An oven door is pulled shut by a hook on the cabinet's side. The hook needs something on the door's edge to grip.

Distances run forward from the latch's axis; heights are measured from the door's edge face.
- The cabinet's side ends at 30 mm. The door's edge face, in line with it, runs from 44.5 to 70 mm.
- The door has M3 threads at 51.5 mm on the centreline, and at 63.5 mm, 17.5 mm to each side.
- The hook is 1.2 mm sheet with a nose 21 mm wide. Its underside is at height 7.9 mm. The tip curls down and back, and lies between 4.3 and 5.5 mm.
- When latched, the hook's bend should bear at about 35 mm, pulling toward the cabinet with 60 N.
- The bearing point must be adjustable by several millimetres to suit the door's seal.
- It must pass over the cabinet's side without touching.
- Bare metal; 600 a year.

The hook bears in the gap between cabinet and door, so the part has to reach back from the door's edge and offer a lip there. One strip of 1.2 mm 304 stainless, laser-cut and folded, does both.

It lies flat on the door, then ramps up 2.5 mm at 35° to clear the cabinet's side. Its end is rolled over into an open hem, whose upper leg points forward and ends at 35 mm. That leg lies at 6.1 to 7.3 mm, inside the hook's bend. The hem's 2.4 mm opening takes the hook's 1.2 mm tip with 0.6 mm above and below.

Three slots, 3.4 mm wide, set the pull. With the lip at 35 mm the screws stand in the middle of them, and the plate can slide 1.5 mm each way, 3 mm in all. Slots that ran 6 mm back from the screws would only let it slide forward: the pull couldn't be eased for a thicker seal, and the plate's bare edge would stand out past the door's front, by 4 mm at full travel. The plate ends at 68 mm. Fully forward, with the slots' 0.2 mm of play, its edge is at 68 + 1.5 + 0.2 = 69.7 mm, still behind the door's front, and there is 1.3 mm of metal ahead of the outer slots. Between the slots' ends friction alone holds the plate: three screws tightened to 1000 N each give 0.15 × 3 × 1000 = 450 N against the hook's 60 N. At 52 mm wide, the plate has 6.8 mm of metal outside the outer slots. Even if only the 21 mm under the hook works, the bend at the ramp's foot sees 60 × 6.1 / (21 × 1.2² / 6) = 73 MPa, well within 304's strength.

CAD program (OpenSCAD, mm):

```openscad
// Keeper. A plate that ramps up to a rolled lip, under which the hook's tip is drawn; slots set the latch's pull.

$fn = 96;

BASE_X = 40;
DOOR_X1 = BASE_X;
LATCH_X = -30;
HOOK_T = 1.2;
KEEPER_W = 52;
KEEPER_BEND = 31.5;
KEEPER_LIP = 3.5;
KEEPER_SLOT = 3;  // travel, half of it each way from the screws
KEEPER_INSET = 2;  // keeps the plate's end behind the door's front at full travel
KEEPER_RAMP = 40.5;
KEEPER_RISE = 2.5;
RAMP_ANGLE = 35;
KEEPER_SCREWS = [[63.5, -17.5], [51.5, 0], [63.5, 17.5]];
SCREW_CLEAR = 3.4;  // clearance hole, M3
eps = 0.01;

function arc(centre, r, from, to, steps = 12) =
    [for (i = [0:steps]) let (a = from + (to - from) * i / steps) centre + r * [cos(a), sin(a)]];

module slot(start, end, width) {
    hull()
        for (p = [start, end])
            translate(p) circle(d = width);
}

// The section of the plate and its ramp, in x and z, bent to an inside radius of one thickness.
module folded(t) {
    crest = KEEPER_RAMP - KEEPER_RISE / tan(RAMP_ANGLE);
    end = DOOR_X1 - LATCH_X - KEEPER_INSET;
    setback = t * tan(RAMP_ANGLE / 2);
    upper = [crest - setback, KEEPER_RISE - t];
    lower = [KEEPER_RAMP + 2 * setback, 2 * t];

    polygon(concat(
        [[KEEPER_BEND, KEEPER_RISE]],
        arc(upper, t, 90, 90 - RAMP_ANGLE),
        arc(lower, 2 * t, 270 - RAMP_ANGLE, 270),
        [[end, 0], [end, t]],
        arc(lower, t, 270, 270 - RAMP_ANGLE),
        arc(upper, 2 * t, 90 - RAMP_ANGLE, 90),
        [[KEEPER_BEND, KEEPER_RISE + t]]
    ));
}

// The section of an open hem, bent to an inside radius of one thickness about (bend, z). It bulges toward -x and its leg returns above.
module hem(bend, z, leg, t) {
    translate([bend, z]) {
        difference() {
            circle(2 * t);
            circle(t);
            translate([0, -3 * t]) square([3 * t, 6 * t]);
        }
        translate([0, t]) square([leg, t]);
    }
}

difference() {
    rotate([90, 0, 0])
        linear_extrude(KEEPER_W, center = true)
            union() {
                folded(HOOK_T);
                hem(KEEPER_BEND, KEEPER_RISE + 2 * HOOK_T, KEEPER_LIP, HOOK_T);
            }
    for (p = KEEPER_SCREWS)
        translate([0, 0, -eps])
            linear_extrude(HOOK_T + 2 * eps)
                slot(p + [KEEPER_SLOT / 2, 0], p - [KEEPER_SLOT / 2, 0], SCREW_CLEAR);
}
```
